The left rear lamp of a snow robot needs a cover that spreads the light of a small LED module. It lies in a recess, 1.2 mm deep, in a moulded body panel that slants 36 degrees forward from the robot's cross direction. Measured outward along the panel from its inner corner line, and up from the ground, the recess follows the points (41, 278), (141, 282), (123, 261) and (57, 247) with 0.3 mm of play and corners of about 7 mm radius. Its side walls run parallel to the robot's length, not square to the panel, so these points hold at its floor; at the panel's face the outline lies 0.9 mm nearer the corner line. The light comes through the floor by a slot of 28 × 5 mm at (86, 268). Grit, salt spray, frost and hose water reach it. The yearly need is 3,000.

A clear cover would show one bright slot, so this one is opal. I choose polycarbonate because it withstands thrown grit in frost. Injection moulding gives the slanted edges without further work.

The lens is a flat plate, 2.5 mm thick. With 1.2 mm in the recess, it stands 1.3 mm proud of the panel.

Its edges follow the recess walls and run along the robot's length. Square edges would leave a wedge-shaped gap on one side and foul the wall on the other. The mould opens in that same slanted direction, so it needs no slides. The outer face is 0.1 mm smaller all round, which is nearly 2 degrees of draft over the 3.1 mm edge. The corners have a 7 mm radius.

There are no clips or holes: the flat back is bonded to the recess floor, and the bond also keeps water from the slot.

The part in build123d (millimetres):

```python
"""Left tail lens, in its place on the robot: x to the robot's right, y forward, z up from the ground.

The panel's inner corner line stands at x = -101, y = -330. The lens is drawn for the right side, then mirrored.
"""

from functools import cache
from build123d import *

RAIL_X = 214
FASCIA_Y = -330
FASCIA_FLAT = 101


def outline(points, inset=0.0, r=0.0):
    """A polygon's face, moved in by inset, with rounded corners."""
    corners = [Vector(*p) for p in points]
    if sum(a.cross(b).Z for a, b in zip(corners, corners[1:] + corners[:1])) < 0:
        corners.reverse()
    moved = []
    for k, corner in enumerate(corners):
        a, b = (Vector(0, 0, 1).cross(v.normalized()) for v in (corner - corners[k - 1], corners[(k + 1) % len(corners)] - corner))
        moved.append(corner + (a + b) * (inset / (1 + a.dot(b))))
    face = Face(Wire.make_polygon(moved))
    return face.fillet_2d(r, face.vertices()) if r else face


def wing_plane():
    """The face of the slanted panel (the wing) on the robot's right, seen from behind: x outward from its corner line, y up."""
    run = Vector(RAIL_X - 2 - FASCIA_FLAT, 82, 0).normalized()
    return Plane((FASCIA_FLAT, FASCIA_Y, 0), x_dir=run, z_dir=run.cross(Vector(0, 0, 1)))


TAIL_LENS = [(41, 278), (141, 282), (123, 261), (57, 247)]  # along the wing, z
LENS_T = 2.5
LENS_SINK = 1.2


def tail_lens_form(grow=0.0, depth=LENS_T, draft=0.0):
    """The right tail lens; its edges run along the robot, the way its mould opens."""
    back, front = (wing_plane().offset(-LENS_SINK) * outline(TAIL_LENS, -g, 7 + g) for g in (grow, grow - draft))
    return Solid.make_loft([back.outer_wire(), (Pos(0, -depth / abs(wing_plane().z_dir.Y), 0) * front).outer_wire()], True)


@cache
def make_right_tail_lens():
    with BuildPart() as lens:
        add(tail_lens_form(draft=0.1))
    return lens.part


piece = make_right_tail_lens()

with BuildPart() as twin:
    add(piece.mirror(Plane.YZ))

result = twin.part
```
